A camera aeroplane has a narrow frame of two upright sides. The floor between them carries the battery, two circuit boards and the payload. x is measured aft from the nose, and y from the centreline.

Requirements:
- The sides are 1 mm thick, with inner faces 36 mm apart. Their lower rails run from x = 29 to 60 and from 92 to 311.
- Battery: 34 mm wide, 140 g, x 126 to 231, on two hook-and-loop pads 6 mm wide at y = ±13.5.
- A 1 mm cross wall stands on the floor at x = 125.
- Boards: M2 press-in standoffs with 3.05 mm knurled shanks, on 20 mm squares centred at x = 60 and 100.
- Payload: 600 g on two M3 posts at x = 272 and 294, y = 0; 8.3 N in a banked turn.
- Leads run beneath and must be able to come up at the boards.
- It must insulate and be light.
- 3,000 a year.

A flat insulating plate does all of this, so the floor is routed from 1 mm phenolic laminate. It spans the 36 mm between the sides and runs from x = 40 to 301.

The payload decides the thickness. 8.3 N in the middle of a 36 mm span gives 75 N mm. The solid strip round the posts is 39 mm long, less two 3.2 mm holes, which gives 14 MPa.

Five 8 mm tabs on each edge pass through the sides and end flush outside. A 1.6 mm relief at each tab's root lets the shoulder seat fully, since a router leaves no sharp inner corner.

Windows 20 mm wide take out weight and let leads through. They leave rails 8 mm wide, enough for the 6 mm pads. A 6.5 mm bridge stays under the cross wall. The standoff holes are 3.0 mm, so the knurls bite.

The model, in build123d:

```python
"""Battery floor."""

from build123d import *

SHEET = 1
FRAME_HALF = 18
RELIEF_D, TAB, CORNER_R = 1.6, 8, 3
FLOOR_X = (40, 301)
FLOOR_TABS = (50, 110, 170, 250, 285)
FLOOR_WINDOWS = [(60, 12), (80, 12), (100, 12), (119, 9), (149, 38), (194, 42), (241, 42)]  # middle, length
PAYLOAD_X = (272, 294)
WINDOW_W = 20
M3_CLEAR = 3.2
NUT_HOLE = 3
STACK_PITCH = 20
VTX_X = 60
FC_X = 100


def rect(x0, x1, y0, y1):
    return [(x0, y0), (x1, y0), (x1, y1), (x0, y1)]


def square(x, pitch_x, pitch_y):
    return [(x + i * pitch_x / 2, j * pitch_y / 2) for i in (-1, 1) for j in (-1, 1)]


def rounded(outline, radius):
    with BuildSketch() as face:
        Polygon(*outline, align=None)
        fillet(face.vertices(), radius)
    return face.sketch


def tabbed(outline, tabs, length=TAB):
    """A plate between the frame's sides: its tabs pass through them, with a relief at each root."""
    with BuildSketch() as face:
        add(outline)
        with Locations(*((x, 0) for x in tabs)):
            Rectangle(length, 2 * (FRAME_HALF + SHEET))
        with Locations(*(p for x in tabs for p in square(x, length + RELIEF_D, 2 * FRAME_HALF))):
            Circle(RELIEF_D / 2, mode=Mode.SUBTRACT)
    return face.sketch


def shelf(ends, tabs, windows, holes):
    with BuildSketch() as face:
        add(tabbed(rounded(rect(*ends, -FRAME_HALF, FRAME_HALF), 2), tabs))
        for x, length in windows:
            with Locations((x, 0)):
                RectangleRounded(length, WINDOW_W, CORNER_R, mode=Mode.SUBTRACT)
        with Locations(*holes):
            Circle(NUT_HOLE / 2, mode=Mode.SUBTRACT)
    return face.sketch


with BuildPart() as floor:
    with BuildSketch():
        add(shelf(FLOOR_X, FLOOR_TABS, FLOOR_WINDOWS, square(VTX_X, STACK_PITCH, STACK_PITCH) + square(FC_X, STACK_PITCH, STACK_PITCH)))
        with Locations(*((x, 0) for x in PAYLOAD_X)):
            Circle(M3_CLEAR / 2, mode=Mode.SUBTRACT)
    extrude(amount=SHEET)

result = floor.part
```
